Design the arm that turns a cam's throw into the pull that rolls a toy robot's left foot. The origin is its pivot, X points to the cam's centre and Y to the rear. Heights are from the gearbox's outer face.

- Pivot: a fixed post, 4 mm at the tip and 4.4 at the root. A socket closes over it at 16.2.
- Cam: a 16 mm eccentric with 3.4 mm throw, centred at X 38.5, height 3.0 to 6.2.
- Rod: its eye, bored 3.2, sits at (47.8, 15), height 14.3 to 18.4. A wall follows at 18.6.
- A mirrored copy works on the right, where a motor housing of 11.6 mm radius stands about (11.2, 11.1). It has a flat 9.1 mm from its centre, which faces 28 degrees from X toward −Y.

The rod pulls with up to 4 N at 32 turns a minute, and 20 N if a child forces the foot. It runs greased, indoors. 30,000 left-hand pieces a year.

A fork round the eccentric gives a positive stroke both ways. Its gap is 16.2 mm and its prongs are 2.8 mm wide. Acetal slides on the cam and the post without bushes, and injection moulding makes fork, hub and rod pin in one piece.

A straight arm would pass 11.1 mm from the centre of the motor housing, which has a radius of 11.6 mm. So the arm bends out to (12, −6.3).

The rod pulls about 10.5 mm beside the arm's plane. This twists the arm with 42 N mm in walking and 210 N mm when the foot is forced. A gusset fills the bend, and a rib 3 mm wide and 2.5 mm high runs from hub to fork on the inner face. The hub is 15.8 mm long, nearly the whole post, to hold the arm upright.

The 3 mm rod pin stands on a 3.9 mm shoulder, which keeps the rod at its height.

CAD program (CadQuery, mm):

```python
"""Left rocker. Z runs outward from the robot's middle plane: the gearbox's outer face lies at Z = 10, so Z is the brief's height plus 10."""

from math import acos, atan2, cos, degrees, hypot, radians, sin, tan
import cadquery as cq

PIN_DRAFT = 0.6
LEAD_IN = 0.3
END_PLAY = 0.2
SIDE_PLAY = 0.15
RUN = 0.2
SEAT = 1.3
SOCKET = 0.7
TORSO_X = 30
ROCKER_AT = (-20, 61.5)
POST_X = TORSO_X - 1.8 - SEAT
CASE_OUT = 10
CAM_AT = (-2, 27.5)
CAM_Z = (13.2, 16.2)
RIM_D = 16
RIM_THROW = 3.4
STUD_D = 4
ROCKER_BEND, ROCKER_END, ROCKER_HUB_D, ROCKER_W, PRONG = (12, -6.3), (47.8, 15), 6.2, 4.6, 2.8
ROCKER_GUSSET = [(4, -2), ROCKER_BEND, (27, -6), (46, 16.6), (25.5, 13.9), (16.5, -2)]
ROCKER_RIB, ROCKER_RIB_W, ROCKER_RIB_H = [(0, 0), ROCKER_BEND, (19.5, -2.5), (27, 10)], 3, 2.5
ROD_Z = (5.1, 7)
ROD_PINS = (3, 2.6)
LEG_X = 19.2
ARM_CAM_Z = (26.5, 28.4)


def swing(p, angle, about=(0, 0)):
    """The point p turned by angle, and laid off from about."""
    c, s = cos(radians(angle)), sin(radians(angle))
    return about[0] + p[0] * c - p[1] * s, about[1] + p[0] * s + p[1] * c


def bearing(a, b):
    return degrees(atan2(b[1] - a[1], b[0] - a[0]))


def level(z):
    return cq.Workplane("XY", origin=(0, 0, z))


def outline(points):
    return level(CAM_Z[0]).polyline(points).close().extrude(CAM_Z[1] - CAM_Z[0])


def bar(a, da, b, db=None, z=CAM_Z, taper=0):
    """A link round two eyes."""
    ra, rb, way = da / 2, (db or da) / 2, bearing(a, b)
    flank = degrees(acos((ra - rb) / hypot(b[0] - a[0], b[1] - a[1])))
    near = [swing((ra, 0), way + t, a) for t in (flank, 180, -flank)]
    far = [swing((rb, 0), way + t, b) for t in (-flank, 0, flank)]
    return (
        level(z[0])
        .moveTo(*near[0])
        .threePointArc(near[1], near[2])
        .lineTo(*far[0])
        .threePointArc(far[1], far[2])
        .close()
        .extrude(z[1] - z[0], taper=taper)
    )


def turned(profile):
    """A body round Z through (diameter, z) from one end to the other."""
    points = [(0, profile[0][1]), *((d / 2, z) for d, z in profile), (0, profile[-1][1])]
    return cq.Workplane("XZ").polyline(points).close().revolve(360, (0, 0), (0, 1))


def pin(at, d, root, tip, taper=0, lead=LEAD_IN):
    """A round post, d across at the tip, which has a lead-in."""
    back = lead if root > tip else -lead
    end = [(d, tip + back), (d - 2 * lead, tip)] if lead else [(d, tip)]
    return turned([(d + 2 * abs(tip - root) * tan(radians(taper)), root), *end]).translate((*at, 0))


def make_rocker():
    """Its arm bends round the motor and its fork lies round the cam; the rear prong lifts the ankle rod."""
    reach, gap = hypot(ROCKER_AT[0] - CAM_AT[0], ROCKER_AT[1] - CAM_AT[1]), RIM_D + RUN
    root, tip, side_of = reach - RIM_THROW - 0.4, reach + RIM_THROW + 1, (gap + PRONG) / 2
    inner, outer = gap / 2, gap / 2 + PRONG
    thick = CAM_Z[1] - CAM_Z[0]
    fork_at, heel = (root - 6, -6), (root - 8, 7)
    hub_end = POST_X - SOCKET - END_PLAY

    # The fork, still filled between its round-ended prongs
    body = (
        level(CAM_Z[0])
        .moveTo(root, -outer)
        .lineTo(tip, -outer)
        .threePointArc((tip + PRONG / 2, -side_of), (tip, -inner))
        .lineTo(tip, inner)
        .threePointArc((tip + PRONG / 2, side_of), (tip, outer))
        .lineTo(root, outer)
        .threePointArc((root - outer, 0), (root, -outer))
        .close()
        .extrude(thick)
    )

    # The arm
    arm = [
        outline(ROCKER_GUSSET),
        bar(fork_at, 8, heel, 6),
        bar(ROCKER_BEND, ROCKER_W, fork_at, 8),
        bar((0, 0), ROCKER_W, ROCKER_BEND),
        level(CAM_Z[0]).circle(ROCKER_HUB_D / 2).extrude(thick),
        bar(heel, 6, ROCKER_END),
        bar((tip, side_of), PRONG, ROCKER_END, 6),
        outline([heel, (tip, side_of), ROCKER_END]),
    ]
    for piece in arm:
        body = body.union(piece)

    # The cam's room between the prongs
    slot = (
        level(CAM_Z[0])
        .moveTo(tip, -inner)
        .lineTo(tip, inner)
        .lineTo(root, inner)
        .threePointArc((root - inner, 0), (root, -inner))
        .close()
        .extrude(thick)
    )
    body = body.cut(slot)

    # The rib under the arm
    rib_z = (CAM_Z[0], CAM_Z[0] - ROCKER_RIB_H)
    for a, b in zip(ROCKER_RIB, ROCKER_RIB[1:]):
        body = body.union(bar(a, ROCKER_RIB_W, b, z=rib_z, taper=PIN_DRAFT))

    # The hub and its bore, and the rod's pin on its shoulder
    return (
        body.union(pin((0, 0), ROCKER_HUB_D, CAM_Z[0], CASE_OUT + END_PLAY, lead=0))
        .union(pin((0, 0), ROCKER_HUB_D - 0.25, CAM_Z[1], hub_end, PIN_DRAFT, 0))
        .cut(pin((0, 0), STUD_D + RUN, CASE_OUT + END_PLAY, hub_end, PIN_DRAFT, 0))
        .union(pin(ROCKER_END, 3.9, CAM_Z[1], LEG_X + ROD_Z[0] - SIDE_PLAY, PIN_DRAFT, 0))
        .union(pin(ROCKER_END, ROD_PINS[0], CAM_Z[1], ARM_CAM_Z[1]))
    )


result = make_rocker()
```
